A walking robot needs something under its metal feet that grips hall floors and pavement and takes the click out of each step. The foot plate above it is flat underneath. Its outline is the same left and right; from the ankle's vertical axis the half widths are 24 mm at 136 ahead, 48 at 112, 49 at 78, 27 at 36, then 24 at 12 behind, 38 at 44 and 30 at 72. Straight lines join these points. Corners are rounded by 4 mm, and by 12 at the two waist points.

The plate's underside has three flush M5 screw heads along the middle and six 4.5 mm holes under the toes, which should be closed off from dirt. One foot carries up to 40 kg, at times all on its toe or edge. Dry use. 100 a year, and worn ones get replaced.

Grip, quiet and a cheap replacement all point to plain rubber sheet. At 100 a year a moulded sole wouldn't repay its tool, so I cut the shape from 4 mm sheet and bond it to the plate.

The outline follows the plate's exactly. Rubber standing out would curl and catch on carpet edges. Rubber cut short would let the metal rim touch the floor when the foot rolls onto its edge.

There are no holes. The sheet covers the screw heads and the toe holes, and keeps dirt from below out of both. To reach the screws, the sole has to be peeled off, which is acceptable on a part that gets replaced anyway.

The thickness is a compromise. A thicker pad would soften the step more, but it would also let the foot rock further under the same load, and the robot balances on that foot. The outline is symmetrical, so one shape serves both feet.

CAD program (CadQuery, mm):

```python
"""Sole."""

import cadquery as cq

SOLE_T = 4
FOOT_SIDE = [(-136, 24, 4), (-112, 48, 4), (-78, 49, 4), (-36, 27, 12), (12, 24, 12), (44, 38, 4), (72, 30, 4)]


def both_sides(half):
    """An outline from its half on one side of the first axis."""
    return [*half, *((p[0], -p[1], *p[2:]) for p in reversed(half))]


corners = both_sides(FOOT_SIDE)
sole = cq.Workplane("XY").polyline([(x, y) for x, y, _ in corners]).close().extrude(SOLE_T)

# a third number is that corner's own radius
for x, y, radius in corners:
    sole = sole.edges(cq.selectors.NearestToPointSelector((x, y, SOLE_T / 2))).fillet(radius)

result = sole
```
